We need the label-side half of a small module's shielding case. Coordinates in mm: nose face x=0, case underside z=0, centreline y=0. It closes on the lower half at z=6.75.

- In the cage, from x=20: 18.35 wide, top z=10, latch shoulders x=38.6. The host connector enters behind x=65.1; over it only a lip to x=70.6 may remain, above z=9.35. Handling: 25 N at its tip.
- Port: 14.5 wide, top z=10.75; flange 15.5, x 9.6–11.2; snout behind it 8.5 wide, top z=8.3, to x=13.2. Ferrule flange and keeper: 7 wide, top z=7.5, to x=14.5.
- Board: 11.2 wide at x 36.5–42.1, 14.2 at x 43.6–63.2, 16.4 from x=64.3, sloping between; the lower half's boss for the rear screw comes through it to z=7.9. Top z=7.75, up to 0.1 thicker; pad 8 x 9 x 1 on it at x=51.6, squeezed a quarter.
- Latch strips: 0.4 thick, top z=8.6, flush in both sides to x=30.6, then sloping inward to lie 1 mm deeper from x=36.8; guide tabs there to z=9.15 at x 37.1–38.2. Ahead of x=3.2 their top steps down to z=7.3; this step must stop after 1.6 forward.
- Gasket channels: 0.7 wide; enter them by 0.4. Centre lines through (16.25, ±2.6), (16.25, ±5.65), (26.6, ±5.65), (27.6, ±6.65), (41.6, ±6.65), (43.1, ±8.15), (63.2, ±8.15), corners R0.95.
- M1.6 countersunk screws: (13.4, ±6.9), (63.4, 0).
- Label: 27 x 15 x 0.1 at x=46.8.

Quantity: 200,000 yearly.

Shielding, thin walls and this volume point to a nickel-plated zinc die casting. The screw holes are cored from both sides, so nothing is drilled.

The lip is 0.65 mm thick and 13.7 mm wide. At 25 N its root sees 25 x 5.5 / (13.7 x 0.65²/6) = 142 MPa, which zinc bears without much to spare.

The room for the board is 1.15 mm high, so a 1.1 mm board still lets the castings close metal to metal. A pedestal stops 0.75 mm above the board and squeezes the 1 mm pad by a quarter.

Ridges 0.6 mm wide and 0.4 mm high enter the gasket channels and also pilot the cover. A lug left in the first 1.6 mm of each side groove ends the latch's stroke. The flared slots behind it leave a lip that keeps the strips from springing outward. The label lies in a 0.15 mm recess, below the face that slides in the cage.

The part in FreeCAD (millimetres):

```python
"""Cover. The label side."""

from math import copysign, radians, tan
import FreeCAD as App
import Part
from FreeCAD import Vector

WIDTH, HEIGHT = 18.35, 8.5
NOSE_L, NOSE_STEP = 20, 1.5
LENGTH = NOSE_L + 52.4
LABEL_Z = NOSE_STEP + HEIGHT
NOSE_H = HEIGHT + 2 * NOSE_STEP
STOP_X = LENGTH - 4.2  # meets the cage's stop tab
SHOULDER_X = STOP_X - 29.6  # the cage's latch flaps stand before it
SHOULDER_CHAMFER = 0.5  # leads a lifted flap off
WALL_END = 65.1
TONGUE_W, TONGUE_T, TONGUE_END = 13.7, 0.65, 70.6  # the cover's lip over the card edge
EDGE_R, CORNER_R, FLOOR_R = 0.25, 0.5, 0.3
DRAFT, CORE_DRAFT = 0.5, 1.5
LABEL_X = 46.8
LABEL_L = 27
LABEL_W = 15
LABEL_RECESS = 0.15
CARD_W = 16.4
CARD_T = 1
CARD_END = STOP_X + 2.5
CARD_Z = LABEL_Z - 2.25
SEAM = CARD_Z - CARD_T
BOARD_X, NECK_Y, BOARD_Y = 36.5, 5.6, 7.1  # narrower inside the walls
BOARD_OUTLINE = [(BOARD_X, NECK_Y), (42.1, NECK_Y), (43.6, BOARD_Y), (63.2, BOARD_Y), (64.3, CARD_W / 2), (CARD_END, CARD_W / 2)]
BOARD_ROOF = CARD_Z + 0.15  # the cover clears the thickest card, 1.1
TRACK_ROOM = 0.3
CLEARANCE_HOLE = 1.8
HEAD_D, HEAD_RIM, HEAD_SUNK, COUNTERBORE = 2.4, 0.1, 0.3, 2.7
NOSE_SCREWS, REAR_SCREW = [(13.4, 6.9), (13.4, -6.9)], (63.4, 0)
SCREW_SEATS = [*((at, NOSE_H) for at in NOSE_SCREWS), (REAR_SCREW, LABEL_Z)]
BOSS_D = 3.2
STRIP = 0.4
PLAY = 0.1
ARM_PLAY = 0.15
STROKE = 1.6
ARM_Z, ARM_H, ARM_Y = 5.6, 6, (WIDTH - STRIP) / 2
BRIDGE_L, LUG_L, STEP_Z = 7.2, 1.6, 7.3
DIP, DIP_FROM, DIP_TO = 1, 30.6, 36.8
ARM_TOP = ARM_Z + ARM_H / 2
RAMP_ANGLE = 28
GUIDE_X, GUIDE_TOP = DIP_TO + 0.3, ARM_TOP + 0.55  # a tab that runs behind a lip of the cover and holds the arm in
GROOVE_Y = WIDTH / 2 - STRIP - ARM_PLAY
DIP_FLOOR_Y = WIDTH / 2 - STRIP - DIP - PLAY  # backs the dip while the tip lifts a flap
FIT_SHIFT = BRIDGE_L + 0.3  # the slider is lowered on this far forward, then pushed home
AXIS_Z = 6
CATCH_X = 2
FACE_X = CATCH_X + 8.3  # where the ferrules meet
RECEPTACLE_W, RECEPTACLE_H = 14.5, 9.5
FLANGE_W, FLANGE_X, FLANGE_END = 15.5, 9.6, 11.2
MT_L = 4
MT_FLANGE_W = 7
MT_FLANGE_H = 3
KEEPER_X, KEEPER_T = FACE_X + MT_L, 0.2
LENS_X = 49
LENS_L = 6.6
PAD_END = LENS_X + LENS_L
PAD_L = 8
PAD_W = 9
PAD_GAP = 0.75
PAD_X = PAD_END - PAD_L / 2
FLOOR, LEDGE_Y, NECK_ROOM, ROOM_Y = 0.85, 4.7, NECK_Y + PLAY, BOARD_Y + PLAY
SADDLE_X, BAY_X, BAY_END = KEEPER_X - 0.7, KEEPER_X + 2.9, WALL_END - 0.9
SEAT, SNOUT_ROOM, ROOM_PLAY = 0.1, 10, 0.25  # play at a seat's floor and, with the draft, at the seam
BAY = [(BAY_X, LEDGE_Y), (27, LEDGE_Y), (28, NECK_ROOM), (36.5, NECK_ROOM), (37.5, LEDGE_Y), (41.2, LEDGE_Y), (43.7, ROOM_Y), (BAY_END, ROOM_Y)]
CHANNEL_W, RIDGE_W, RIDGE_H, SEAM_LAND = 0.7, 0.6, 0.4, 0.6
INSET = SEAM_LAND + CHANNEL_W / 2
SEAM_PATH = [(BAY_X - INSET, 2.6), (BAY_X - INSET, LEDGE_Y + INSET), (26.6, LEDGE_Y + INSET), (27.6, NECK_ROOM + INSET),
             (41.6, NECK_ROOM + INSET), (43.1, ROOM_Y + INSET), (63.2, ROOM_Y + INSET)]


def lean(depth, angle=DRAFT):
    """What a drafted face gains over that depth."""
    return depth * tan(radians(angle))


def mirrored(half):
    """The whole outline from its +y half."""
    return [*((x, -y) for x, y in half), *half[::-1]]


def inset_corners(outline, z, r=0, inset=0):
    """The corners at z of a counterclockwise outline moved inward: a point each, or with r the three points of an arc."""
    points = [Vector(x, y, z) for x, y in outline]
    up = Vector(0, 0, 1)
    corners = []
    for i, at in enumerate(points):
        n0 = up.cross(at - points[i - 1]).normalize()
        n1 = up.cross(points[(i + 1) % len(points)] - at).normalize()
        miter = (n0 + n1) * (1 / (1 + n0.dot(n1)))
        if r:
            turn = copysign(r, n0.cross(n1).z)  # negative in a concave corner
            centre = at + miter * turn
            corners.append([centre - n * (turn - inset) for n in (n0, (n0 + n1).normalize(), n1)])
        else:
            corners.append([at + miter * inset])
    return corners


def rounded_edges(last, corners):
    """Lines from a point on through corners that are arcs."""
    edges = []
    for start, middle, end in corners:
        edges += [Part.LineSegment(last, start).toShape(), Part.Arc(start, middle, end).toShape()]
        last = end
    return edges


def polygon(points):
    """A closed wire."""
    return Part.makePolygon([*points, points[0]])


def polyhedron(low, high):
    """A solid with flat faces between two outlines of as many points."""
    sides = [[low[i - 1], low[i], high[i], high[i - 1]] for i in range(len(low))]
    faces = [Part.Face(polygon(points)) for points in (low, high, *sides)]
    return Part.makeSolid(Part.makeShell(faces))


def prism(outline, z0, z1, angle=DRAFT, r=0, end_r=0):
    """An outline at z0, with corners of r, that narrows by the draft angle on its way to z1."""
    start = inset_corners(outline, z0, r)
    end = inset_corners(outline, z1, r, lean(abs(z1 - z0), angle))
    if r:
        wires = [Part.Wire(rounded_edges(corners[-1][-1], corners)) for corners in (start, end)]
        part = Part.makeLoft(wires, True, True)
    else:
        part = polyhedron([p for (p,) in start], [p for (p,) in end])
    if end_r:
        part = part.makeFillet(end_r, [e for e in part.Edges if all(abs(v.Z - z1) < 1e-5 for v in e.Vertexes)])
    return part


def pad(x0, x1, width, z0, z1, angle=DRAFT, r=0, end_r=0):
    """A drafted rectangle on the centre line."""
    return prism(mirrored([(x0, width / 2), (x1, width / 2)]), z0, z1, angle, r, end_r)


def side_groove(z, x0=-1):
    """Room for a slider's arm, from the seam to z."""
    floor = [(x0, GROOVE_Y), (DIP_FROM - FIT_SHIFT, GROOVE_Y), (DIP_TO - FIT_SHIFT, DIP_FLOOR_Y), (SHOULDER_X, DIP_FLOOR_Y)]
    shoulder = [(SHOULDER_X, WIDTH / 2 - SHOULDER_CHAMFER), (SHOULDER_X + (SHOULDER_CHAMFER + 1) / tan(radians(RAMP_ANGLE)), WIDTH / 2 + 1)]
    return prism([*floor, *shoulder, (x0, WIDTH / 2 + 1)], SEAM, z)


def both_sides(part):
    return part.fuse(part.mirror(Vector(0, 0, 0), Vector(0, 1, 0)))


def along_seam(width, height, short=0):
    """A drafted bar that hangs from the seam, along one side; it ends short of the channel by so much."""
    (x0, y0), *corners, (x1, y1) = SEAM_PATH
    points = [(x0, y0 + short), *corners, (x1 - short, y1)]
    arcs = inset_corners(points, SEAM, INSET)[1:-1]
    edges = rounded_edges(Vector(*points[0], SEAM), arcs)
    edges.append(Part.LineSegment(arcs[-1][-1], Vector(*points[-1], SEAM)).toShape())
    end = width / 2 - lean(height, CORE_DRAFT)
    section = [(-width / 2, 0), (-end, -height), (end, -height), (width / 2, 0)]
    profile = polygon([Vector(x0 + x, y0 + short, SEAM + z) for x, z in section])
    return Part.Wire(edges).makePipeShell([profile], True, False, 1)


def casting(nose_z, face_z, length):
    """What shell and cover share, from the seam outward: nose, body, rooms for port and board, and the ferrule's saddle."""
    out = 1 if face_z > SEAM else -1
    part = pad(0, length, WIDTH + 2 * lean(NOSE_STEP), nose_z, SEAM)
    part = part.cut(pad(NOSE_L, length + 1, 2 * WIDTH, nose_z, face_z))
    along_x = [e for e in part.Edges if e.BoundBox.YLength < 1e-3 and e.BoundBox.ZLength < 1e-3]
    part = part.makeFillet(EDGE_R, [e for e in along_x if abs(e.CenterOfMass.z - SEAM) > 1])
    for x0, x1, width, radii in ((-1, FLANGE_END, RECEPTACLE_W + 2 * ROOM_PLAY, (CORNER_R, FLOOR_R)), (FLANGE_X, SADDLE_X, SNOUT_ROOM, (CORNER_R, FLOOR_R)),
                                 (FLANGE_X - ROOM_PLAY + SEAT, FLANGE_END + ROOM_PLAY + SEAT, FLANGE_W + 2 * ROOM_PLAY, (0.2, 0))):
        part = part.cut(pad(x0, x1, width, SEAM, AXIS_Z + out * (RECEPTACLE_H / 2 + SEAT), CORE_DRAFT, *radii))
    boss = Part.makeCone(BOSS_D / 2, BOSS_D / 2 + 0.1, abs(face_z - SEAM) - FLOOR, Vector(*REAR_SCREW, SEAM), Vector(0, 0, out))
    part = part.cut(prism(mirrored(BAY), SEAM, face_z - out * FLOOR, CORE_DRAFT, CORNER_R, FLOOR_R))
    part = part.cut(pad(SADDLE_X - 1, KEEPER_X + KEEPER_T + SEAT, MT_FLANGE_W + ROOM_PLAY, SEAM, AXIS_Z + out * (MT_FLANGE_H / 2 + SEAT), CORE_DRAFT))
    return part.fuse(boss)


def track_relief(z0, z1):
    """Keeps the rear wall off the board's tracks."""
    return prism([(BAY_END - 1, BOSS_D / 2 + 0.2), (WALL_END + 1, BOSS_D / 2 + 0.2), (WALL_END + 1, BOARD_Y - 0.3), (BAY_END - 1, BOARD_Y - 0.3)], z0, z1)


cover = casting(NOSE_H, LABEL_Z, WALL_END + lean(NOSE_H - SEAM))
cover = cover.fuse(pad(WALL_END - 1, TONGUE_END, TONGUE_W, LABEL_Z, LABEL_Z - TONGUE_T, r=0.6))
cover = cover.cut(pad(LABEL_X - LABEL_L / 2 - 0.5, LABEL_X + LABEL_L / 2 + 0.5, LABEL_W + 0.6, LABEL_Z, LABEL_Z - LABEL_RECESS, 10, 0.8))

# Grooves for the arms, and flared slots for their guide tabs; the lug that is left in front ends the slider's stroke
slot_top, lip = GUIDE_TOP + PLAY, ARM_Y - DIP + STRIP / 2 + PLAY + lean(GUIDE_TOP - ARM_TOP, 25)
slot = pad(GUIDE_X - STROKE - 0.5, SHOULDER_X, 2 * lip, ARM_TOP, slot_top, 25).common(side_groove(slot_top + 1))
for way in (side_groove(STEP_Z + ARM_PLAY), side_groove(ARM_TOP + ARM_PLAY, LUG_L), slot):
    cover = cover.cut(both_sides(way))

# Room for the board, the pedestal under its pad, and the ridges of the seam
cover = cover.cut(prism(mirrored([(x - PLAY, y + PLAY) for x, y in BOARD_OUTLINE]), SEAM, BOARD_ROOF, CORE_DRAFT))
cover = cover.cut(both_sides(track_relief(BOARD_ROOF, CARD_Z + TRACK_ROOM)))
cover = cover.fuse(pad(PAD_X - PAD_L / 2 - 0.3, PAD_END + 0.3, PAD_W + 0.6, LABEL_Z - FLOOR, CARD_Z + PAD_GAP, 10, 1))
cover = cover.fuse(both_sides(along_seam(RIDGE_W, RIDGE_H, (CHANNEL_W - RIDGE_W) / 2)))

for (x, y), z in SCREW_SEATS:
    seat = z - HEAD_SUNK - HEAD_RIM - HEAD_D / 2  # apex of the countersink
    hole = [(0, SEAM), (CLEARANCE_HOLE / 2 + lean(z - SEAM, CORE_DRAFT), SEAM), (CLEARANCE_HOLE / 2, seat + CLEARANCE_HOLE / 2),
            (COUNTERBORE / 2, seat + COUNTERBORE / 2), (COUNTERBORE / 2 + lean(HEAD_SUNK, CORE_DRAFT), z), (0, z)]
    profile = Part.Face(polygon([Vector(x + r, y, h) for r, h in hole]))
    cover = cover.cut(profile.revolve(Vector(x, y, 0), Vector(0, 0, 1), 360))

result = cover.removeSplitter()
Part.show(result)
```
